- Lies between the screw heads and the hub of a drone's propeller, and protects the hub from them.
- The hub is carbon laminate, 72 mm across and 16 thick, with 6.2 mm screw holes.
- Four M6 button-head screws on a 38 mm circle clamp it to the motor. The heads are 10.5 mm across, and each screw pulls with about 6 kN.
- A pilot, 23.9 mm across, comes up through the middle and ends 3 mm above the hub. A screw head 14 mm wide sits on it and must stay within reach of a key.
- The propeller pulls with 450 N and takes up to 32 N m.
- Propellers stay on when the arms fold, but come off whenever one of them or a motor is changed, so the screws are tightened more than once.
- 800 a year, outdoors.

Repeated tightening on bare laminate is the problem. A screw head alone bears on about 56 mm², so 6 kN presses with some 107 MPa and could crush the resin. Through 3 mm of plate the pull of each screw spreads, at about 30°, to a ring 14 mm across. That is some 120 mm², so the laminate sees about 50 MPa, less than half as much, and the heads turn on metal.

The plate is 7075-T6, hard enough not to dish or wear under the heads. It is a flat ring with holes, so it is laser-cut, tumbled and anodised.

It is 54 mm across, which leaves 2.7 mm outside the screw heads and stays well inside the hub. The middle hole is 24.5 mm, so the plate drops over the pilot with 0.3 mm all round and never touches it. At 3 mm thick it ends level with the pilot's top, and the central screw stays free. The four holes are 6.6 mm, since the pilot centres the propeller and the screws needn't.

The model, in CadQuery:

```python
"""Propeller plate."""

import cadquery as cq

CLEAR = {3: 3.4, 4: 4.5, 5: 5.5, 6: 6.6, 8: 9}
ROTOR_WASHER_D = 24
PROP_PCD = 38
PROP_PLATE_D = 54
PROP_PLATE_T = 3

plate = (
    cq.Workplane("XY")
    .circle(PROP_PLATE_D / 2)
    .circle((ROTOR_WASHER_D + 0.5) / 2)
    .polarArray(PROP_PCD / 2, 45, 360, 4)  # M6
    .circle(CLEAR[6] / 2)
    .extrude(PROP_PLATE_T)
)

result = plate
```
